Sixty times a year we need the first bend of a fire robot's water cannon. It takes 40 L/s from the pan swivel, upward and then sideways, at up to 16 bar.

Datum: centre of the lower face, z up, y sideways. The swivel's flange below is 108 mm across, with six 5.5 mm holes on a 94 mm circle, one of them straight toward the outlet. Its pilot is 75.9 mm across and 2 tall, and a 71 × 2.5 O-ring must be squeezed to 2 mm above it. The outlet, at y 135, z 53, is butt-welded to a pipe bend of 65 mm bore and 75 outside.

On top we need a G1/4 port for a pressure sensor at y 70 and a G1/2 port for a standpipe at y 106, both opening upward at z 101. The nozzle's recoil, 1,600 N at 40 L/s and 2,000 N at the 10 bar allowed when it aims high, bends and twists the outlet with up to 385 N·m in all.

A smooth bend with a flange and two bosses is a casting's job, and 60 a year justify a sand pattern but not a die. A356 casts soundly and can be welded to the next bend.

The bore stays at 65 mm throughout. The centreline's radius is 48 mm, about the most that a height of 53 allows, because a tighter bend would cost pressure at 12 m/s.

The wall is 5 mm. At 16 bar it carries 1.6 × 65 / 10 = 10 MPa, and 385 N·m at the outlet add up to 21, so handling and casting set it more than strength.

The mould parts in the plane of the bend, so both halves draw. Flange, weld end and ports are then milled. A recess 76 mm wide and 4 deep takes the pilot and leaves the O-ring its 2 mm. The flange is 11 mm thick for the M5 threads. The port bosses, 24 and 32 mm across, blend into the pipe with 2.5 mm fillets.

CAD program (CadQuery, mm):

```python
"""Riser elbow."""

import cadquery as cq

G_QUARTER = 13.16
G_HALF = 20.96
DECK_Z = 400
BORE = 65
TILT_Z = 572
FOOT_H = 52
ELBOW_D = 75
ELBOW_R = 48
WELD_Y = 135
CAST_FILLET = 2.5
FLANGE_D = 108
FLANGE_T = 11
RECESS_D = 76
RECESS = 4
FLANGE_PCD = 94
GAUGE_PORT, SPRAY_PORT, PORT_TOP = (0, 70), (0, 106), 48
PORT_BOSSES = (GAUGE_PORT, 24), (SPRAY_PORT, 32)
SLEEVE_TOP = 67


def turned(*profile, origin=(0, 0, 0)):
    """Revolves (diameter, height) corners about the vertical through the origin."""
    return (
        cq.Workplane("XZ", origin=origin)
        .polyline([(d / 2, z) for d, z in profile])
        .close()
        .revolve(360, (0, 0, 0), (0, 1, 0))
    )


RISER_H = TILT_Z - DECK_Z - FOOT_H - SLEEVE_TOP


def waterway(diameter, prints=0):
    """A round body along the riser's path; prints lengthens both ends."""
    path = (
        cq.Workplane("YZ")
        .moveTo(0, -prints)
        .lineTo(0, RISER_H - ELBOW_R)
        .tangentArcPoint((ELBOW_R, RISER_H), relative=False)
        .lineTo(WELD_Y + prints, RISER_H)
    )
    return cq.Workplane("XY", origin=(0, 0, -prints)).circle(diameter / 2).sweep(path)


# A flange blended into its pipe
flange = turned(
    (0, 0),
    (FLANGE_D, 0),
    (FLANGE_D, FLANGE_T),
    (ELBOW_D + 9, FLANGE_T + 1.5),
    (ELBOW_D - 5, FLANGE_T + 10),
    (0, FLANGE_T + 10),
)
elbow = waterway(ELBOW_D).union(flange)

for port, boss in PORT_BOSSES:
    elbow = elbow.union(
        turned((0, 20), (boss + 6, 20), (boss, PORT_TOP), (0, PORT_TOP), origin=(*port, RISER_H))
    )
    # The seam between the boss and the pipe
    elbow = elbow.edges(
        cq.selectors.NearestToPointSelector((*port, RISER_H + ELBOW_D / 2 - 1.5))
    ).fillet(CAST_FILLET)

elbow = elbow.cut(waterway(BORE, 1))

# The recess for a pilot and its O-ring, and the screws' threads
elbow = elbow.cut(cq.Workplane("XY").circle(RECESS_D / 2).extrude(RECESS))
elbow = elbow.cut(
    cq.Workplane("XY")
    .polarArray(FLANGE_PCD / 2, 90, 360, 6)
    .circle(5 / 2)
    .extrude(FLANGE_T + 2)
)

for port, diameter in (GAUGE_PORT, G_QUARTER), (SPRAY_PORT, G_HALF):
    elbow = elbow.cut(
        cq.Workplane("XY", origin=(*port, RISER_H + PORT_TOP)).circle(diameter / 2).extrude(-24)
    )

result = elbow
```
